Half of a 20 kN breakout force reaches each front corner of a loader bucket, and this piece must carry it up the 6 mm side plate's sloping edge to the top rail. With x forward and z up from where the back's outer plane, at 72°, meets the ground, that edge runs at 37.5° from (227, 532) to (763, 120), the plate's lower edge is at z = 0, and a cutting edge with its flat top at z = 13 from x = 728 to 834 juts out 21 mm beyond the plate's outer face. It must accept a 16 mm shackle pin at (308, 448) and M14 bolts for a side cutter at (730, 70) and (782, 70), in abrasive soil, with 3,000 needed a year.

The load runs along the slope, so the piece is a flat bar laid on the outside of the plate and standing on the cutting edge. It is 10 mm S355, 88 mm wide. Of the 21 mm that the edge juts out, 11 mm stay free for the weld at its foot.

The sloping edge stands 6 mm proud of the side plate's, and that step is a seat for the fillet weld. The foot widens down to z = 6 behind the cutting edge, 6 mm above the plate's lower edge for the same reason, and reaches forward to x = 815, still on the flat top.

The shackle hole is 20 mm, with 13 mm of steel between it and the sloping edge. The bolt holes are 16 mm. Laser cutting makes outline and holes in one go, and the flat blank suits either side.

The part in OpenSCAD (millimetres):

```openscad
/*
Side bar, drawn flat: x is forward and y is the brief's z, from the same datum;
the solid's own z runs through the thickness, but on_back and on_slope take the brief's z.
*/

$fn = 96;

BACK_ANGLE = 72;
SLOPE = 37.5;  // of the side bars and the rail's top
EDGE_X = 728;
EDGE_T = 13;
LAND = 6;  // weld seat between an edge and the piece that laps it
BAR_T = 10;
BAR_W = 88;
BAR_TOP = 523;
BAR_FOOT = 678;
BAR_R = 20;
NOSE_X = 815;
NOSE_Z = 88;
LIFT_D = 20;
LIFT_AT = [308, 448];
BOLT_D = 16;  // clear for M14 bolts
BOLTS_AT = [[730, 70], [782, 70]];

function way(angle) = [cos(angle), sin(angle)];

// Side view: the point of the back wall at height z.
function on_back(z) = [z / tan(BACK_ANGLE), z];

// Side view: the point at x or z that lies so far inside the side bar's sloping edge.
function on_slope(x = undef, z = undef, inset = 0) =
    let (start = [NOSE_X, NOSE_Z] - way(90 - SLOPE) * inset, run = way(-SLOPE))
    start + run * (is_undef(z) ? (x - start.x) / run.x : (z - start.y) / run.y);

// Arc of radius r that rounds the corner p on the way from a to b.
function fillet(a, p, b, r) =
    let (
        u = (a - p) / norm(a - p),
        v = (b - p) / norm(b - p),
        half = acos(u * v) / 2,
        mid = (u + v) / norm(u + v),
        centre = p + mid * r / sin(half),
        facing = atan2(-mid.y, -mid.x),
        sweep = -sign(cross(u, v)) * (180 - 2 * half),
        n = ceil($fn * abs(sweep) / 360)
    )
    [for (i = [0:n]) centre + r * way(facing + sweep * (i / n - 0.5))];

// where the bar's lower sloping edge meets the back wall
tail = on_back(on_slope(z = 0, inset = BAR_W).x / (1 / tan(BACK_ANGLE) + 1 / tan(SLOPE)));

module bar_outline() {
    foot = [BAR_FOOT, LAND];
    nose_foot = [NOSE_X, EDGE_T];
    nose = [NOSE_X, NOSE_Z];
    top = on_slope(z = BAR_TOP);
    back = on_back(BAR_TOP);
    knee = on_slope(x = BAR_FOOT, inset = BAR_W);

    polygon(concat(
        [foot, [EDGE_X, LAND], [EDGE_X, EDGE_T], nose_foot],
        fillet(nose_foot, nose, top, BAR_R),
        fillet(nose, top, back, BAR_R),
        [back, tail],
        fillet(tail, knee, foot, BAR_R)
    ));
}

module bar() {
    linear_extrude(BAR_T)
        difference() {
            bar_outline();
            translate(LIFT_AT) circle(d = LIFT_D);
            for (at = BOLTS_AT)
                translate(at) circle(d = BOLT_D);
        }
}

bar();
```
